A 31 kg single-cylinder engine runs at 3,000 rpm, bolted down hard on a 4 mm steel plate. The plate spans 370 mm between two crossways frame tubes, and by itself it is too limp. Design the stiffener that goes beneath it; use as many as you need, up to four per machine (600 a year).

The engine's bolts stand in two rows that run from tube to tube, 230 mm apart. Their flange heads, 22.3 mm across, lie under the plate and shift along the rows when the belts are set. A spanner socket must reach them. Between the rows the plate has an opening for draining oil, from 40 to 190 mm from the first row. There are 26 mm of height under the plate before the chassis begins.

Count on jolts of 3 g, and keep the engine's bounce on its plate clear of the 50 Hz at which it runs. The frame is welded and coated.

Stiffness for little height calls for a closed tube welded to the plate, so that both bend as one. I take S235 square tube, 20 x 20 x 1.5 mm, sawn to 370 mm so that it meets both frame tubes. It leaves 6 mm of the 26 mm free.

Four are used, one on each side of each bolt row, 25 mm from it. That leaves 30 mm between a pair for bolt heads and socket, and keeps 5 mm from the oil opening.

With a 40 mm strip of plate, each tube has about 15,500 mm⁴. Under the engine's 304 N the four sag 0.025 mm if their ends are taken as hinged, which means a bounce at about 100 Hz. That is clear of 50 Hz, but a single-cylinder engine also shakes, more weakly, at twice its speed, and that is 100 Hz. Welded ends raise the bounce by an amount I haven't worked out, and the engine's height lowers its rocking frequency, so both have to be tested with the engine running. At 3 g a tube alone, with a quarter of the load at mid-span, sees 35 MPa.

The model, in CadQuery:

```python
"""Engine bearer."""

import cadquery as cq

FRAME_TUBE = (40, 40, 2)
RACK_TUBE = (20, 20, 1.5)
FRAME = FRAME_TUBE[0]
SILL_YS = (250, 660, 1220)
BAY_L = SILL_YS[1] - SILL_YS[0] - FRAME


def box_section(tube, length):
    width, height, wall = tube
    outer = cq.Workplane("XY").rect(width, height).extrude(length).edges("|Z").fillet(1.5 * wall)
    inner = (
        cq.Workplane("XY")
        .rect(width - 2 * wall, height - 2 * wall)
        .extrude(length)
        .edges("|Z")
        .fillet(0.5 * wall)
    )
    return outer.cut(inner)


tube = RACK_TUBE
length = BAY_L

result = box_section(tube, length)
```
